- Datum: shaft axis; heights from 5 mm above the saddle's thrust face; angles anticlockwise from above.
- Job: turn clockwise at up to 8,000 rpm round a still bobbin basket, catch the needle's loop and carry it round. Thread up to 0.35 mm.
- Saddle: bearings and pinion for a 9.5 mm h6 shaft, 64 mm below the thrust face. Oil enters at its end and must reach the basket's rib.
- Basket: rib 28.76 mm across, height 6.83 to 8.37, broken from 93° to 135°, play 0.1 mm at most; wall r 12.5; bottom at 3.
- Cover plate over the rib: M1.6 screws at r 16, 90° and 182°.
- Oil plug and wick, both at 158°: an M1.6 × 2 set screw closes the duct's outer end; a felt wick, 5.5 × 2 × 2 mm at r 16, is squeezed under the cover plate and wipes the rib.
- Needle guard: M1.6 screws from below at r 11, 220° and 262°; blade at r 17.6 to 18.4, 203° to 257°; foot against the underside at height 0, its straight edge 8 mm from the axis, toward 241°.
- Needle: flank at r 18.4, scarf 0.25 mm deep, met at height 8.8.
- Jammed thread: 20 N at the rim. Balance G6.3.
- 20,000 a year.

Race and journals must share one axis, so shaft and cup are one piece of 16MnCr5. It is cold forged, because bar would mostly become chips, then machined, case hardened and ground.

The race is 28.8 mm in bore, between a ledge at 6.8 mm and the cover's seat at 8.4 mm. A short lip overhangs it on the point's side. The cup's floor at 2.2 mm and its 13.2 mm radius leave the thread 0.8 and 0.7 mm.

The wall stays at 18.25 mm, clear of the needle. Only the point rises to 18.6 mm, which puts it 0.2 mm into the scarf with 0.05 mm to spare. The wall is cut away ahead of the point for loop and guard; a hollow and six holes on the other side balance this.

A 5 mm bore, a sloping duct and a riser bring oil to the race, driven by the spin. The weakest shaft section is the 8.9 mm grinding groove: 20 N × 18.25 mm gives 3 MPa there in torsion.

The model, in FreeCAD:

```python
"""Hook body."""

import FreeCAD as App
import Part
from FreeCAD import Vector
from math import atan2, cos, degrees, radians, sin, tan

BODY_R, BODY_CHAMFER = 18.25, 0.2
SHAFT_D, SHAFT_END, SHAFT_CHAMFER = 9.5, -69, 1  # h6, for the saddle's bearings and the pinion
FEED_D, FEED_Z, CENTRE_D = 5, -2.2, 6.3  # blind oil bore up the shaft, and its 60 degree centre
HUB_D, HUB_H = 12, 5  # thrust shoulder
BACK_R, BACK_H = 13, 3  # cone under the floor, in which the oil duct runs
RELIEF_D, RELIEF_W = 8.9, 1.5  # run-out for the grinding wheel
FLOOR_Z, CUP_R, CUP_ROUND = 2.2, 13.2, 2.5  # the thread passes between these and the basket
SEAT_Z = 8.4  # the gib lies on it
RACE_R, LEDGE_Z, RACE_TO = 14.4, 6.8, 210
LIP_R, LIP_Z = 13.8, 9.4  # lip and gib overhang the rib
LIP_FROM, LIP_TO, LIP_CUT_R, LIP_CUT_Z = 355, 40, 14.6, 8.2
ROOT_R, TURNED_ROOT_R = 0.5, 0.8  # inside corners
BEAK_R, BEAK_TOP_R, BEAK_Z = 14.5, 15.2, 12.5  # the high wall that ends in the point
BEAK_END_Y = 11
POINT_R, SWELL_FROM = 18.6, 310  # the point stands out from the wall, into the scarf of the needle
POINT_AT, POINT_Z, POINT_LAND, RIDGE_ROUND = 254, 8.8, 0.2, 0.3
POINT_ROOT, THROAT_R = 299, 15.3  # leaves room for the thread beside the rib
STEP_R, STEP_ANGLE = 1.5, 70  # the race begins with a step, which pushes the thread ahead of it
THROAT_SLOPE, THROAT_Y = 30, -13.5  # underside of the point, and the floor's edge below it
GAP_FROM, GAP_Z, GAP_CORNER, GAP_FLOOR_R = 200, 2.3, 3, 16
HOLLOW_FROM, HOLLOW_TO, HOLLOW_R, HOLLOW_Z, HOLLOW_CUTTER = 16, 78, 14, 5.7, 32  # under the race, to balance the gap
BALANCE_HOLES = ((5, 9, (48, 88, 128)), (2.3, 16.3, (112, 124, 136)))  # diameter, radius, angles: in the floor, and under the gib
OIL_AT, OIL_Z = 158, 3.7
OIL_SLOPE, DUCT_L = 23, 17.5  # the duct slopes down from the plug to the oil bore
PLUG_TAP = 2.9
RISER_D, RISER_R = 1, 14.3  # from the duct up to the race
RISER_Z = OIL_Z - (BODY_R - RISER_R) * tan(radians(OIL_SLOPE))
WELL_R, WELL_L, WELL_W, WELL_H = 16, 5.5, 2, 1.7  # wick well
SCREW_D = 1.6
SCREW_CORE = 1.25
GIB_SCREW_TAP = 4
GIB_SCREW_DRILL = 4.8
GIB_SCREW_R, GIB_SCREW_AT = 16, (90, 182)
FOOT_EDGE = 8
FOOT_PLAY = 0.5
GUARD_SCREW_R, GUARD_SCREW_AT = 11, (220, 262)
FOOT_AT = sum(GUARD_SCREW_AT) / 2

UP, DOWN = Vector(0, 0, 1), Vector(0, 0, -1)


def polar(r, angle, z=0):
    return Vector(r * cos(radians(angle)), r * sin(radians(angle)), z)


def shifted(point, distance, angle):
    """The point that lies so far from another, in the direction of the angle."""
    return point + polar(distance, angle)


def tangent_arc(start, angle, end):
    """An arc that leaves its start in the direction of the angle."""
    chord, tangent = end - start, polar(1, angle)
    length = chord.Length
    middle = start + (chord + tangent * length) * (length / 2 / (length + chord.dot(tangent)))
    return Part.Arc(start, middle, end).toShape()


def edges_at(solid, point):
    """The edges that pass through a point."""
    return [e for e in solid.Edges if e.distToShape(Part.Vertex(point))[0] < 1e-5]


def cone_z(r):
    """Height of the cone that spreads the loop."""
    return POINT_Z + (POINT_R - r) * (BEAK_Z - POINT_Z) / (POINT_R - BEAK_TOP_R)


def throat_line(x):
    """Height of the point's underside."""
    return POINT_Z - POINT_LAND - (x - polar(POINT_R, POINT_AT).x) * tan(radians(THROAT_SLOPE))


def pocket(outline, direction):
    """What a cutter with a corner radius takes away above an outline."""
    solid = Part.Face(outline).extrude(direction * BEAK_Z)
    base = outline.CenterOfMass
    floor = [e for e in solid.Edges if abs((e.CenterOfMass - base).dot(direction)) < 1e-5]
    return solid.makeFillet(ROOT_R, floor)


def arc_slot(r, width, start, end):
    """Outline of a slot with round ends, along an arc about the hook's axis."""
    inner, outer, middle = r - width / 2, r + width / 2, (start + end) / 2
    start_cap = shifted(polar(r, start), width / 2, start - 90)
    end_cap = shifted(polar(r, end), width / 2, end + 90)
    return Part.Wire([
        Part.Arc(polar(outer, start), polar(outer, middle), polar(outer, end)).toShape(),
        Part.Arc(polar(outer, end), end_cap, polar(inner, end)).toShape(),
        Part.Arc(polar(inner, end), polar(inner, middle), polar(inner, start)).toShape(),
        Part.Arc(polar(inner, start), start_cap, polar(outer, start)).toShape(),
    ])


def bore(d, depth, top, direction=DOWN):
    return Part.makeCylinder(d / 2, depth, top, direction)


def screw_hole(tap, drill, top, direction=DOWN):
    return [bore(SCREW_D, tap, top, direction), bore(SCREW_CORE, drill, top, direction)]


def beak():
    """The cone, less the gap in the wall; the ridge between them is rounded, since the thread is drawn over it."""
    wide, far = POINT_R + 1, BODY_R + 4
    # the inner face of the point, from the cup round the step to its root, and on past the tip
    root, tip = polar(THROAT_R, POINT_ROOT), polar(POINT_R, POINT_AT)
    step_centre = polar(THROAT_R - STEP_R, POINT_ROOT)
    step_end = shifted(step_centre, STEP_R, POINT_ROOT + STEP_ANGLE)
    step_middle = shifted(step_centre, STEP_R, POINT_ROOT + STEP_ANGLE / 2)
    inner = shifted(step_end, 4, POINT_ROOT + 90 + STEP_ANGLE)
    chord = degrees(atan2(tip.y - root.y, tip.x - root.x))
    outer = shifted(tip, 6, 2 * chord - (POINT_ROOT - 90))
    plan = Part.Wire([
        Part.makePolygon([Vector(0, 0, 0), inner, step_end]),
        Part.Arc(step_end, step_middle, root).toShape(),
        tangent_arc(root, POINT_ROOT - 90, tip),
        Part.makePolygon([tip, outer, polar(far, RACE_TO), Vector(0, 0, 0)]),
    ]).translated(Vector(0, 0, GAP_Z))
    profile = [
        (0, SHAFT_END - 1), (wide, SHAFT_END - 1), (wide, cone_z(wide)),
        (CUP_R, cone_z(CUP_R)), (0, cone_z(CUP_R)), (0, SHAFT_END - 1),
    ]
    cone = Part.Face(Part.makePolygon([Vector(0, r, z) for r, z in profile])).revolve(Vector(0, 0, 0), UP, 360)
    cone = cone.cut(pocket(plan, UP)).removeSplitter()
    ridge = [
        e
        for f in cone.Faces
        if isinstance(f.Surface, Part.Cone)
        for e in f.Edges
        if not isinstance(e.Curve, Part.Circle)
        and e.CenterOfMass.x > polar(far, POINT_AT - 10).x
        and e.CenterOfMass.y < -0.01
    ]
    return cone.makeFillet(RIDGE_ROUND, ridge)


shaft_r, hub_r, feed_r, far = SHAFT_D / 2, HUB_D / 2, FEED_D / 2, BODY_R + 4
seat = Part.makePolygon([  # for the gib
    Vector(far, BEAK_END_Y, SEAT_Z), Vector(far, far, SEAT_Z), Vector(-far, far, SEAT_Z),
    polar(2 * far, RACE_TO + 10, SEAT_Z), Vector(0, 0, SEAT_Z), Vector(0, BEAK_END_Y, SEAT_Z),
    Vector(far, BEAK_END_Y, SEAT_Z),
])
throat = Part.makePolygon([  # under the point
    Vector(-far, THROAT_Y, throat_line(-far)), Vector(-far, THROAT_Y, throat_line(far)),
    Vector(far, THROAT_Y, throat_line(far)), Vector(-far, THROAT_Y, throat_line(-far)),
])
# the outer face of the point rises from the wall
wall = Part.Wire([
    Part.Arc(polar(BODY_R, POINT_AT - 5), polar(BODY_R, SWELL_FROM - 180), polar(BODY_R, SWELL_FROM)).toShape(),
    tangent_arc(polar(BODY_R, SWELL_FROM), SWELL_FROM - 90, polar(POINT_R, POINT_AT)),
    Part.makePolygon([polar(POINT_R, POINT_AT), polar(POINT_R, POINT_AT - 5), polar(BODY_R, POINT_AT - 5)]),
]).translated(Vector(0, 0, SHAFT_END - 1))
wall = Part.Face(wall).extrude(Vector(0, 0, BEAK_Z - SHAFT_END + 2))

outline = [
    (0, FEED_Z + feed_r * tan(radians(31))), (feed_r, FEED_Z),
    (feed_r, SHAFT_END + (CENTRE_D - FEED_D) / 2 / tan(radians(30))), (CENTRE_D / 2, SHAFT_END),
    (shaft_r - SHAFT_CHAMFER, SHAFT_END), (shaft_r, SHAFT_END + SHAFT_CHAMFER),
    (shaft_r, -HUB_H - RELIEF_W), (RELIEF_D / 2, -HUB_H - RELIEF_W), (RELIEF_D / 2, -HUB_H),
    (hub_r, -HUB_H), (hub_r, -BACK_H), (BACK_R, 0), (BODY_R - BODY_CHAMFER, 0), (far, far - BODY_R + BODY_CHAMFER),
    (far, BEAK_Z), (BEAK_R, BEAK_Z), (BEAK_R, LIP_Z), (LIP_R, LIP_Z), (LIP_R, SEAT_Z), (RACE_R, SEAT_Z),
    (RACE_R, LEDGE_Z), (CUP_R, LEDGE_Z), (CUP_R, FLOOR_Z), (0, FLOOR_Z),
]
section = Part.Face(Part.makePolygon([Vector(r, 0, z) for r, z in [*outline, outline[0]]]))
body = section.revolve(Vector(0, 0, 0), UP, 360)
body = body.makeFillet(TURNED_ROOT_R, edges_at(body, Vector(0, hub_r, -BACK_H)))
body = body.makeFillet(CUP_ROUND, edges_at(body, Vector(0, CUP_R, FLOOR_Z)))
body = body.common(wall).common(beak()).cut(pocket(seat, UP)).cut(pocket(throat, Vector(0, -1, 0)))

# only a short lip is left, which the break in the rib can pass
lip_cut = Part.Face(arc_slot(LIP_CUT_R - GAP_CORNER, 2 * GAP_CORNER, LIP_TO, LIP_FROM)).extrude(UP * BEAK_Z)
body = body.cut(lip_cut.translated(Vector(0, 0, LIP_CUT_Z)))

# wall, floor and back are cut away for the needle guard
notch = Part.makePolygon([Vector(0, 0, 0), polar(far, GAP_FROM), polar(far, POINT_AT - 5), Vector(0, 0, 0)])
notch = Part.Face(notch).extrude(UP * BEAK_Z).cut(Part.makeCylinder(GAP_FLOOR_R, BEAK_Z))
notch = notch.makeFillet(STEP_R, edges_at(notch, polar(GAP_FLOOR_R, GAP_FROM, BEAK_Z / 2)))
body = body.cut(notch)
foot = Part.makeBox(far, 2 * far, BACK_H, Vector(FOOT_EDGE - FOOT_PLAY, -far, -BACK_H))
body = body.cut(foot.rotated(Vector(0, 0, 0), UP, FOOT_AT))

hollow = arc_slot(HOLLOW_R + HOLLOW_CUTTER / 2, HOLLOW_CUTTER, HOLLOW_FROM, HOLLOW_TO)
body = body.cut(Part.Face(hollow).extrude(UP * HOLLOW_Z))

holes = []
for d, r, angles in BALANCE_HOLES:
    holes += [bore(d, SEAT_Z + BACK_H, polar(r, a, SEAT_Z)) for a in angles]
holes += [bore(SCREW_D, GAP_Z, polar(GUARD_SCREW_R, a, GAP_Z)) for a in GUARD_SCREW_AT]
for a in GIB_SCREW_AT:
    holes += screw_hole(GIB_SCREW_TAP, GIB_SCREW_DRILL, polar(GIB_SCREW_R, a, SEAT_Z))

# the spin drives oil from the shaft's bore out along the duct, and up the riser to the wick and the race
clear = SCREW_D  # the slanting drill starts outside the round wall
inward = polar(-cos(radians(OIL_SLOPE)), OIL_AT, -sin(radians(OIL_SLOPE)))
duct_top = polar(BODY_R, OIL_AT, OIL_Z) - inward * clear
holes += screw_hole(PLUG_TAP + clear, DUCT_L + clear, duct_top, inward)
holes.append(bore(RISER_D, SEAT_Z - RISER_Z, polar(RISER_R, OIL_AT, SEAT_Z)))
for hole in holes:
    body = body.cut(hole)

# the wick's well, with a spout toward the axis
reach = WELL_R - CUP_R + 1
half, side = WELL_W / 2, (WELL_L - WELL_W) / 2
well_in, well_out, spout = WELL_R - half, WELL_R + half, WELL_R - reach
well = Part.Wire([
    Part.Arc(Vector(well_out, side, 0), Vector(WELL_R, WELL_L / 2, 0), Vector(well_in, side, 0)).toShape(),
    Part.makePolygon([
        Vector(well_in, side, 0), Vector(well_in, half, 0), Vector(spout, half, 0),
        Vector(spout, -half, 0), Vector(well_in, -half, 0), Vector(well_in, -side, 0),
    ]),
    Part.Arc(Vector(well_in, -side, 0), Vector(WELL_R, -WELL_L / 2, 0), Vector(well_out, -side, 0)).toShape(),
    Part.makeLine(Vector(well_out, -side, 0), Vector(well_out, side, 0)),
])
well = Part.Face(well).extrude(UP * WELL_H).rotated(Vector(0, 0, 0), UP, OIL_AT)
body = body.cut(well.translated(Vector(0, 0, SEAT_Z - WELL_H)))

result = body.removeSplitter()
Part.show(result)
```
